- Four of these carry the carriage of a vacuum gate valve, 1,200 a year in all.
- Each goes round a 609 ball bearing: 24 mm outside, 7 mm wide. The side face of its outer ring starts at 20.3 mm diameter.
- The wheel runs between two parallel stainless faces 28.575 mm apart. It must roll on one without touching the other.
- Datum for width: the bearing's side next to the carriage. A fixed bar stands 8.8 mm from it.
- The bearing's axle has a 12 mm head on the far side, from 7 to 7.8 mm.
- Load: 1.03 kN radially with the valve shut, standing still; little while it rolls.
- High vacuum, baked at 150 °C, no coating that could flake.

The bare bearing would have 4.6 mm of play in its track, so a tyre takes up the difference. At 28.3 mm outside it leaves 0.275 mm, enough to roll on one face only.

It is turned from 17-4PH bar bought already aged, so no heat treatment can distort the thin ring. The bore is 23.99 mm, a light press on the bearing. A 0.7 mm lip, open to 22 mm, stops the bearing on its outer ring and clears the axle's head. The whole wheel is 7.7 mm wide and stays 1.1 mm from the bar.

The edges have 0.4 mm chamfers, which leave 6.9 mm in contact. At 1.03 kN the contact pressure is about 600 MPa. The wheel bears that; a soft track may take a slight mark, to be checked after the first loaded closings.

CAD program (CadQuery, mm):

```python
"""Wheel."""

import cadquery as cq

SNUG = 0.01
ROLLER = (9, 24, 7)
WHEEL_D = 28.3

WHEEL_W, WHEEL_BORE, WHEEL_LIP = ROLLER[2] + 0.7, ROLLER[1] - SNUG, 22
WHEEL_OUTSIDE = [(WHEEL_D - 0.8, 0), (WHEEL_D, 0.4), (WHEEL_D, WHEEL_W - 0.4), (WHEEL_D - 0.8, WHEEL_W)]
WHEEL_INSIDE = [(WHEEL_BORE + 0.8, 0), (WHEEL_BORE, 0.4), (WHEEL_BORE, ROLLER[2]), (WHEEL_LIP, ROLLER[2]), (WHEEL_LIP, WHEEL_W)]

result = (
    cq.Workplane("XZ")
    .polyline([(d / 2, z) for d, z in WHEEL_OUTSIDE + WHEEL_INSIDE[::-1]])
    .close()
    .revolve(360, (0, 0), (0, 1))
)
```
